The two blades of a pair of kitchen shears turn about this part, which must also let a screw set their tension from behind.

Stack, from its head backwards:

- thrust washer, bore 8.2, outside 15, 0.5 thick;
- turning blade, 2.8 thick, bore 8.00, wanting 0.05 to 0.15 mm of play;
- fixed blade, 2.8 thick, with a hole 8.00 round and two flats 7.2 apart; the part may not turn freely in it;
- disc spring, 0.65 high as set and 0.4 when flat, pressing with 150 N;
- M5 x 5 button-head screw, which must bear only on the spring.

Cutting bone puts 710 N across it where the blades meet, and wrenching the shears open against their stop puts 1,350 N there. The visible end is handled and wiped, so it should be smooth. It sees dishwashers and wet food. 200,000 are needed a year.

Strength is not the difficulty here; fit and rust are. Stainless 304, cold formed, tapped, polished and passivated, suits the quantity and the dishwasher.

The shank is 7.93 mm, which gives 0.07 mm of play. It is 5.8 mm long against a 6.1 mm stack, so it ends 0.3 mm inside the fixed blade and the screw head never seats on it. Flats 7.0 mm across start 3 mm under the head and key it in the 7.2 mm hole. The 0.2 mm of room covers the scatter of formed flats, and the round part still centres the bolt.

The M5 thread is 5.5 mm deep, longer than the screw's reach, and leaves 1 mm of wall at the flats. Where the blades meet, 27 mm² remains: 1,350 / 27 = 50 MPa at worst.

The domed head is 16.5 mm across and covers the washer. A 0.4 mm chamfer leads the shank in.

CAD program (CadQuery, mm):

```python
"""Pivot bolt. Origin under the head; the shank points to -z."""

import math

import cadquery as cq

BLADE_T = 2.8  # ground from 3 mm strip
BORE, FLATS, PLAY = 8, 7.2, 0.07  # the ground bore and the shaved keyed hole; the play comes off the bolt
FLATS_PLAY = 0.2  # off the bolt's headed flats, which only key it; its round shank centres it
HEAD_D = 16.5
HEAD_H, HEAD_RIM = 3.5, 1
THRUST_T = 0.5
BOLT_SHORT = 0.3  # of the rear blade's back, so that the spring and the screw stay clear of its end
JOURNAL_L, BOLT_L, BOLT_CHAMFER = 3, THRUST_T + 2 * BLADE_T - BOLT_SHORT, 0.4  # from under the head
THREAD, THREAD_PITCH, THREAD_L, HOLE_L, HOLE_POINT = 5, 0.8, 5.5, 6.7, 1.3  # M5 in the bolt's end
COUNTERSINK = 5.4  # clears the run-out of the screw's thread


def domed_head():
    rise = HEAD_H - HEAD_RIM
    dome_r = ((HEAD_D / 2) ** 2 + rise**2) / (2 * rise)
    half_angle = math.asin(HEAD_D / 2 / dome_r) / 2
    dome_mid = (dome_r * math.sin(half_angle), HEAD_H - dome_r + dome_r * math.cos(half_angle))
    return (
        cq.Workplane("XZ")
        .lineTo(HEAD_D / 2, 0)
        .lineTo(HEAD_D / 2, HEAD_RIM)
        .threePointArc(dome_mid, (0, HEAD_H))
        .close()
        .revolve(360, (0, 0), (0, 1))
        .faces("%CYLINDER")
        .edges("%CIRCLE")
        .fillet(0.4)
    )


core = (THREAD - THREAD_PITCH) / 2
shank = cq.Workplane("XY").circle((BORE - PLAY) / 2).extrude(-BOLT_L).faces("<Z").edges().chamfer(BOLT_CHAMFER)

flat_x = (FLATS - FLATS_PLAY + BORE) / 2
flats = (
    cq.Workplane("XY", origin=(0, 0, -JOURNAL_L))
    .pushPoints([(-flat_x, 0), (flat_x, 0)])
    .rect(BORE, BORE)
    .extrude(-BOLT_L)
)

threaded_hole = (
    cq.Workplane("XZ", origin=(0, 0, -BOLT_L))
    .polyline([
        (0, 0), (COUNTERSINK / 2, 0), (THREAD / 2, (COUNTERSINK - THREAD) / 2), (THREAD / 2, THREAD_L), (core, THREAD_L),
        (core, HOLE_L), (0, HOLE_L + HOLE_POINT),
    ])
    .close()
    .revolve(360, (0, 0), (0, 1))
)

result = domed_head().union(shank).cut(flats).cut(threaded_hole)
```
